The whole crimping force of a hand lug press, 35 kN before friction and 50 kN in proof, passes through this pivot from two links into the frame. Measured from the tool's middle plane, the links lie from 4.3 to 8.4 mm on each side and the frame's cheeks from 8.5 to 14 mm; all four have 12 mm holes. The links swing 20° at every crimp, in molybdenum grease that dust can reach. The pivot must stay in place in use, yet come out on a bench with hand tools. Nothing limits its length outside the cheeks. Make 3,000 a year.

Swinging links under high pressure need a hard skin over a tough core. I choose 16MnCr5, turned, case hardened to 60 HRC, ground and blackened.

Ground to 11.95 mm, it slips into the 12 mm holes. The force shears it in two planes: 17,500/112 = 156 MPa in work and 223 MPa at proof load. Bearing in each 4.1 mm link is 356 MPa, which is why the surface must be hard.

A snap ring of 1 mm wire at each end holds it, and either ring comes off for service. The ring grooves are centred 14.6 mm from the middle, outside the cheeks, so they do not weaken the shear planes. The rings stand 0.1 mm clear of the cheeks. A length of 32.5 mm gives each groove a shoulder, and the ends are chamfered 0.5 mm.

CAD program (OpenSCAD, mm):

```openscad
// Main pin.

$fn = 96;

PIN_D = 12;
MAIN_PIN_L = 32.5;
PIN_CHAMFER = 0.5;
PIN_PLAY = 0.05;
RING_WIRE = 1;
RING_GROOVE_R = 0.6;
HEAD_HALF = 14;
RING_Z = HEAD_HALF + RING_GROOVE_R;

module rod(d, length, edge) {
    r = d / 2;
    h = length / 2;
    rotate_extrude()
        polygon([
            [0, -h], [r - edge, -h], [r, -h + edge],
            [r, h - edge], [r - edge, h], [0, h]
        ]);
}

module torus(major_r, minor_r) {
    rotate_extrude()
        translate([major_r, 0])
            circle(minor_r);
}

difference() {
    rod(PIN_D - PIN_PLAY, MAIN_PIN_L, PIN_CHAMFER);
    for (z = [RING_Z, -RING_Z])
        translate([0, 0, z])
            torus((PIN_D - RING_WIRE) / 2 + RING_GROOVE_R, RING_GROOVE_R);
}
```
